A gear motor drives the track of a duct robot through one pair of spur gears. This is the gear on the motor's shaft.

Distances are from the motor's mounting face.
- Shaft: 8 mm, ending at 20 mm, with a flat 1 mm deep from 5 mm to the end.
- A mounting plate fills the first 5 mm.
- Mating gear: steel, module 1, 64 teeth, 20 degrees, teeth from 12 to 19.5 mm. Its axis is 45 mm away.
- A cover lies at 20.5 mm.
- Torque: 1.5 N m steady, 4.5 N m peak, reversing.
- It must come off the shaft for a motor change.
- 120 are needed a year.

Centres of 45 mm at module 1 make 90 teeth in all, so this gear has 26. At the peak the tooth force is 4.5 / 0.013 = 346 N. Over a 7.5 mm face and a form factor of 0.35 that bends the teeth with about 132 MPa, which C45 takes without hardening.

The blank is turned and reamed to 8.02 mm, then hobbed. The tooth gaps are 0.06 mm wider than half a pitch, for backlash.

The teeth cover the mating face exactly. Behind them an 18 mm hub fills the space to 0.5 mm off the plate. It has a 5 mm wall for an M5 set screw, which bears on the shaft's flat and lets the gear come off again. The whole piece is 14 mm long and ends 1 mm short of the cover.

CAD program (CadQuery, mm):

```python
"""Drive pinion.

z = 0 is the hub's free end, 5.5 mm from the motor's mounting face, and z points to the shaft's end.
A "station" is a distance from the robot's middle plane; the mounting face lies at the station LEDGE.
"""

import math
import cadquery as cq

LEDGE = 43
MODULE = 1
PINION_TEETH = 26
BACKLASH = 0.06
MOTOR_PLATE_T = 5
GEAR_HUB, GEAR_IN, GEAR_OUT = LEDGE + MOTOR_PLATE_T, 55, 62.5
SHAFT_D = 8
HUB_D = 18
EDGE = 0.3  # chamfer of the outer corners
SET_D, SET_DEPTH, SET_Z = 5, 6.5, 3.8


def polar(r, angle):
    return r * math.cos(math.radians(angle)), r * math.sin(math.radians(angle))


def tooth_gaps(module, teeth, backlash, length):
    """The gaps between involute teeth of 20 degrees, with one tooth on +X."""
    pitch = module * teeth / 2
    base, radii = pitch * math.cos(math.radians(20)), (pitch - 1.25 * module, pitch, pitch + 1.2 * module)

    def half(r):
        roll = math.acos(min(base / r, 1))
        return math.degrees((math.pi * module / 2 + backlash) / (2 * pitch) - math.tan(math.radians(20)) + math.radians(20) + math.tan(roll) - roll)

    left, right = [[polar(r, side * half(r)) for r in radii] for side in (1, -1)]
    gap = (
        cq.Workplane("XY")
        .moveTo(*left[0])
        .threePointArc(left[1], left[2])
        .lineTo(*right[2])
        .threePointArc(right[1], right[0])
        .close()
        .extrude(length)
        .val()
    )
    return (
        cq.Workplane("XY")
        .polarArray(0, 180 / teeth, 360, teeth)
        .eachpoint(lambda place: gap.moved(place))
    )


start = GEAR_HUB + 0.5
length = GEAR_OUT - start
shoulder = GEAR_IN - start
hub_r = HUB_D / 2
tip_r = MODULE * (PINION_TEETH + 2) / 2
bore_r = (SHAFT_D + 0.02) / 2

pinion = (
    cq.Workplane("XZ")
    .polyline([
        (bore_r + EDGE, 0),
        (hub_r - EDGE, 0),
        (hub_r, EDGE),
        (hub_r, shoulder),
        (tip_r - EDGE, shoulder),
        (tip_r, shoulder + EDGE),
        (tip_r, length - EDGE),
        (tip_r - EDGE, length),
        (bore_r + EDGE, length),
        (bore_r, length - EDGE),
        (bore_r, EDGE),
    ])
    .close()
    .revolve(360, (0, 0, 0), (0, 1, 0))
)
pinion = pinion.cut(tooth_gaps(MODULE, PINION_TEETH, BACKLASH, length))

# tapped hole for the set screw, through one wall of the hub
pinion_set = cq.Workplane("YZ", origin=(hub_r, 0, SET_Z)).circle(SET_D / 2).extrude(-SET_DEPTH)

result = pinion.cut(pinion_set)
```
